- The pull on a tall laboratory door, used many times a day with gloves on.
- Datum: the door's front face, midway between two 5.5 mm holes that lie 322 mm apart on a vertical line.
- The holes are reached from behind. From the inside of the door's wall to the handle's seat is 4.1 mm, washers included.
- Pull: 200 N straight out, anywhere along the grip.
- Finger room: at least 25 mm deep and 120 mm long.
- It may stand out 50 mm at most, so the cabinet still passes doorways.
- Wiped with ethanol; no sharp edges, bright look.
- Needed: 400 a year.

A bow that lies in one plane can be cut whole from plate, without welds or a casting die. I laser-cut it from 15 mm 6061-T6, then polish and chrome it.

It is 350 mm long and stands out 40 mm. The grip is 11 mm deep, which leaves 29 mm for gloved fingers over 294 mm between the feet. Taken as a simple beam, 200 N in the middle gives 200 × 294 / 4 = 14,700 N mm; on 15 × 11 mm that is 49 MPa, far below the alloy's yield. Radii of 12 mm inside the bow ease the corners, where the load turns into the feet.

The laser leaves the edges along the bow's two flat sides square, with no radius at all, which would miss the need for no sharp edges. All of them but those at the seats are therefore rounded to 2 mm before polishing; the stress in the grip then rises only from 49 to 51 MPa. The seats' own edges stay square, 0.1 mm off the door, where no finger gets at them.

Each foot is 28 mm wide and tapped M5, 15 mm deep. An M5 × 16 screw from behind reaches 11.9 mm into it, so no fixing shows in front.

The part in FreeCAD (millimetres):

```python
"""Handle, drawn lying down: x runs up the door and y out of it, so FRONT points back at the door.
The origin is midway between the screws, on the handle's seat, 0.1 mm in front of the door's face."""

import FreeCAD as App
import Part
from FreeCAD import Vector

FRONT = Vector(0, -1, 0)
HANDS = (-1, 1)
HANDLE_L = 350
HANDLE_D = 40
HANDLE_W = 15
HANDLE_FOOT = 28


def seats(out, points):
    """Places whose z axis points out of the work, as a screw's does."""
    return [App.Placement(Vector(*p), App.Rotation(Vector(0, 0, 1), out)) for p in points]


def holes(shape, places, d, reach=10):
    drill = Part.makeCylinder(d / 2, 2 * reach, Vector(0, 0, -reach))
    return shape.cut([drill.transformed(p.toMatrix()) for p in places])


def upright_edges(shape, y):
    """Edges along z at height y of the profile."""
    return [e for e in shape.Edges
            if abs(e.CenterOfMass.z) < 1e-4 and abs(e.CenterOfMass.y - y) < 1e-4]


end, inner, bar = HANDLE_L / 2, HANDLE_L / 2 - HANDLE_FOOT, HANDLE_D - 11
outline = [(-end, 0), (-inner, 0), (-inner, bar), (inner, bar), (inner, 0), (end, 0), (end - 2, HANDLE_D), (2 - end, HANDLE_D)]
points = [Vector(x, y, -HANDLE_W / 2) for x, y in outline]
p = Part.Face(Part.makePolygon(points + points[:1])).extrude(Vector(0, 0, HANDLE_W))
p = p.makeFillet(12, upright_edges(p, bar))
p = p.makeFillet(3, upright_edges(p, HANDLE_D))
p = p.makeFillet(2, [e for e in p.Edges  # along both flat sides, but not at the seats
                     if abs(e.CenterOfMass.z) > HANDLE_W / 2 - 1e-4 and e.CenterOfMass.y > 1e-4])

feet = seats(FRONT, [(k * (end - HANDLE_FOOT / 2), 0, 0) for k in HANDS])
p = holes(p, feet, 5, 15)  # M5
p = holes(p, feet, 4.2, 19)

result = p
Part.show(result)
```
